Design the body of an enclosed screw-driven slide: 530 mm long, 90 mm wide, 39 mm high. Measure from the base and the middle.

- Bed clamps: flank slots 3–7 mm up. M4 square nuts: base rows at ±14, loadable with the ends closed.
- Two rails, 12 mm wide: at ±27, seats 10 mm up, 21 M3 screws each at 25 mm pitch. One locates; the other needs 0.25 mm float.
- Seal strips, 12 x 1 mm: centred at ±27, underside 36 mm up in 9 mm slots, returning beneath the rails 2 mm up. A separate cover fills the middle.
- Carriage: 81 mm wide; its round hub, radius 14.5, is centred 20 mm up.
- End blocks: M3 at ±38.5, 3 and 36 mm up; 3 mm dowels at ±39, 7.5 mm up.
- Grease access: 9 mm plugs in both flanks, 236 mm from the drive end, 23 mm up, reaching 3.5 mm in.
- Switch groove: 35 mm up.

Four runner blocks, 21.7 mm long, press 2,270 N each; 3,990 N acts sideways. Yearly: 600.

One constant section carries nearly every interface, so I extrude it in 6063-T6 and cut only seats, ends and holes.

The floor is 11 mm up, and the rail seats are milled 1 mm into it. The locating groove is 12.05 mm wide, so its shoulders take the side force. The other is 12.75 mm wide and lets its rail float.

Each strip returns through a closed channel, 13 x 3 mm, under its rail. That leaves a 5.5 mm web. Under one block it bends at 2,270 x 13 / 8 over a section of 18.7 x 5.5² / 6, about 39 MPa, which 6063-T6 carries.

A trough in the middle passes 1 mm under the hub. The side walls are 3.5 mm thick and thinned by 1 mm at the height of the grease plugs, to keep their barbs away from the carriage. Two 10.5 mm windows, 25 mm from one end, let the square nuts into the base slots.

The part in FreeCAD (millimetres):

```python
"""Profile."""

import math
import FreeCAD as App
import Part
from FreeCAD import Vector


class Bore:
    def __init__(self, d, depth, drill=None, drill_depth=None):
        self.d, self.depth, self.drill, self.drill_depth = d, depth, drill, drill_depth


SIDES = (1, -1)
MOUTH = 0.3
DRILL_POINT = 118
DIE_R = 0.4  # least corner radius of the extrusions
WIDTH, HEIGHT, LENGTH = 90, 39, 530
TOP_R, FOOT_R = 1.5, 0.5
TRACK_X = 27  # rails and strips
RAIL_W = 12
RAIL_PITCH = 25
RAIL_HOLES = 21
RAIL_HOLE = 3.5
SEAT_Z = 10
SLOT_W = 9
STRIP_W, STRIP_T, STRIP_Z = 12, 1, 36  # section
GROOVE_DEPTH, GROOVE_PLAY, LIP_Z = 1.9, 0.2, 34.3
WALL, FLOOR_Z, BOSS_Z = 3.5, 11, 33
TROUGH_XS, TROUGH_Z = (14, 6), 4.5
SEAT_PLAYS = {1: 0.05, -1: 0.5}  # the reference rail lies between two shoulders, which take the side force either way
SEAT_XS = {s: TRACK_X + RAIL_W / 2 + SEAT_PLAYS[s] for s in SIDES}  # outer edges of the rail seats
RAIL_FLOAT = (RAIL_HOLE - 3) / 2  # of a rail on its M3 screws
SHOULDER_XS = {1: TRACK_X - RAIL_W / 2, -1: TRACK_X - RAIL_W / 2 - RAIL_FLOAT}  # the reference rail's edge; the carriage aligns the other rail
CHANNEL_W, CHANNEL_ZS = STRIP_W + 1, (1.5, 4.5)  # the strip's way back
BASE_SLOT_X, BASE_SLOT = 14, (4.2, 1.8, 7.4, 4.6)  # neck, lip, room, depth, for DIN 562 M4 nuts
WINDOW_Y, WINDOW = 25, Bore(10.5, BASE_SLOT[3])  # lets the nuts in with both end blocks on
FLANK_ZS, FLANK_DEPTH = (3, 7), 2.7
SWITCH_Z, SWITCH_DEPTH = 35, 0.8
ACCESS_Y, ACCESS_D, GREASE_Z = 236, 9, 23  # ACCESS_Y runs from the drive end, y = 0
RELIEF_W, RELIEF_DEPTH = 11, 1  # keeps the plugs' barbs out of the carriage's way
RAIL_TAP = Bore(3, SEAT_Z - CHANNEL_ZS[1], 2.5)
END_TAP = Bore(3, 10, 2.5, 12)
DOWEL_HOLE = Bore(2.98, 4.5, 2.9, 5.2)
DOWEL_X = 39
DOWEL_Z = 7.5
CORNER_X = 38.5
SCREW_ZS = (3, 36)
CORNER_SCREWS = [(s * CORNER_X, z) for s in SIDES for z in SCREW_ZS]
DOWELS = [(s * DOWEL_X, DOWEL_Z) for s in SIDES]


def facing(way, at):
    """The place of a hole or fastener whose mouth or head looks along way."""
    return App.Placement(Vector(*at), App.Rotation(Vector(0, 0, 1), Vector(*way)))


def both_sides(half):
    """A whole outline from its right half; corners are (x, y, radius)."""
    return half + [(-x, y, r) for x, y, r in reversed(half)]


def outline(corners):
    points = [Vector(x, 0, z) for x, z, r in corners]
    bends = []
    for i, (x, z, r) in enumerate(corners):
        p = points[i]
        if not r:
            bends.append((p, None, p))
            continue
        a = (points[i - 1] - p).normalize()
        b = (points[(i + 1) % len(points)] - p).normalize()
        half = a.getAngle(b) / 2
        reach = r / math.tan(half)
        middle = p + (a + b).normalize() * (r / math.sin(half) - r)
        bends.append((p + a * reach, middle, p + b * reach))
    edges = []
    for i, (start, middle, end) in enumerate(bends):
        edges.append(Part.LineSegment(bends[i - 1][2], start).toShape())
        if middle is not None:
            edges.append(Part.Arc(start, middle, end).toShape())
    return Part.Face(Part.Wire(edges))


def half_section(points):
    """The face of a turned shape about z, from (diameter, z)."""
    corners = [Vector(d / 2, 0, z) for d, z in points]
    return Part.Face(Part.makePolygon(corners + corners[:1]))


def point_length(d):
    return d / 2 / math.tan(math.radians(DRILL_POINT / 2))


def drilled(bore, mouth=MOUTH):
    """The room of a hole, down from z = 0, with its lead-in and the drill's point."""
    points = [(0, 0), (bore.d + 2 * mouth, 0), *[(bore.d, -mouth)] * bool(mouth), (bore.d, -bore.depth)]
    if bore.drill_depth:
        points += [(bore.drill, -bore.depth), (bore.drill, -bore.drill_depth), (0, -bore.drill_depth - point_length(bore.drill))]
    else:
        points += [(0, -bore.depth - (0 if bore.drill else point_length(bore.d)))]
    return half_section(points).revolve(Vector(0, 0, 0), Vector(0, 0, 1), 360)


def t_slot(sizes, r=DIE_R):
    """Corners of a T-slot as (across, depth, radius)."""
    neck, lip, room, depth = sizes
    return both_sides([(-neck / 2, 0, r), (-neck / 2, lip, r), (-room / 2, lip, r), (-room / 2, depth, r)])


def strip_edge(x, way, foot):
    """Corners of a slot's edge with the strip's groove, from the top down; the metal lies toward way."""
    top, bottom, root = STRIP_Z + STRIP_T + GROOVE_PLAY, STRIP_Z - GROOVE_PLAY, x + way * GROOVE_DEPTH
    return [(x, HEIGHT, DIE_R), (x, top, DIE_R), (root, top, DIE_R), (root, bottom, DIE_R), (x, bottom, DIE_R), (x, LIP_Z, DIE_R),
            (root + way, LIP_Z, DIE_R), (root + 2 * way, foot, DIE_R)]


def box_corners(w, h, r, x=0, y=0):
    return [(x + s * w / 2, y + e * h / 2, r) for s, e in ((-1, -1), (1, -1), (1, 1), (-1, 1))]


def profile_half(shoulder, edge, stock):
    side, inside = WIDTH / 2, WIDTH / 2 - WALL
    return [
        *[(BASE_SLOT_X + a, depth, r) for a, depth, r in t_slot(BASE_SLOT)],
        (side, 0, FOOT_R),
        (side, FLANK_ZS[0], DIE_R), (side - FLANK_DEPTH, FLANK_ZS[0], DIE_R), (side - FLANK_DEPTH, FLANK_ZS[1], DIE_R), (side, FLANK_ZS[1], DIE_R),
        (side, SWITCH_Z - SWITCH_DEPTH, 0), (side - SWITCH_DEPTH, SWITCH_Z, DIE_R), (side, SWITCH_Z + SWITCH_DEPTH, 0),
        (side, HEIGHT, TOP_R),
        *strip_edge(TRACK_X + SLOT_W / 2, 1, BOSS_Z),
        (inside, BOSS_Z, 1), (inside, GREASE_Z + RELIEF_W / 2 + RELIEF_DEPTH, 1), (inside + RELIEF_DEPTH, GREASE_Z + RELIEF_W / 2, 1),
        (inside + RELIEF_DEPTH, GREASE_Z - RELIEF_W / 2, 1), (inside, GREASE_Z - RELIEF_W / 2 - RELIEF_DEPTH, 1), (inside, FLOOR_Z, 1),
        (edge - stock, FLOOR_Z, 0), (edge - stock, SEAT_Z + stock, 0), (shoulder + stock, SEAT_Z + stock, 0), (shoulder + stock, FLOOR_Z, 0),
        (TROUGH_XS[0], FLOOR_Z, 2), (TROUGH_XS[1], TROUGH_Z, 10)]


def profile_corners(stock=0):
    return [(s * x, z, r) for s in SIDES for x, z, r in profile_half(SHOULDER_XS[s], SEAT_XS[s], stock)[::s]]


def channel_corners():
    return [box_corners(CHANNEL_W, CHANNEL_ZS[1] - CHANNEL_ZS[0], DIE_R, s * TRACK_X, sum(CHANNEL_ZS) / 2) for s in SIDES]


def end_places(points):
    """Hole places in both ends of the profile."""
    return [facing((0, way, 0), (x, y, z)) for way, y in ((-1, 0), (1, LENGTH)) for x, z in points]


along = Vector(0, LENGTH, 0)
part = outline(profile_corners()).extrude(along)
part = part.cut([outline(channel).extrude(along) for channel in channel_corners()])

first_y = LENGTH / 2 - (RAIL_HOLES - 1) / 2 * RAIL_PITCH
part = part.cut([
    Part.makeCylinder(RAIL_TAP.d / 2, RAIL_TAP.depth, Vector(s * TRACK_X, first_y + i * RAIL_PITCH, SEAT_Z - RAIL_TAP.depth))
    for s in SIDES for i in range(RAIL_HOLES)])

end_tap = drilled(END_TAP)
part = part.cut([end_tap.transformed(place.toMatrix()) for place in end_places(CORNER_SCREWS)])
dowel_hole = drilled(DOWEL_HOLE)
part = part.cut([dowel_hole.transformed(place.toMatrix()) for place in end_places(DOWELS)])

part = part.cut(Part.makeCylinder(ACCESS_D / 2, 2 * WIDTH, Vector(-WIDTH, ACCESS_Y, GREASE_Z), Vector(1, 0, 0)))

window = drilled(WINDOW, 0)
part = part.cut([window.transformed(facing((0, 0, -1), (s * BASE_SLOT_X, WINDOW_Y, 0)).toMatrix()) for s in SIDES])

result = part.removeSplitter()
Part.show(result)
```
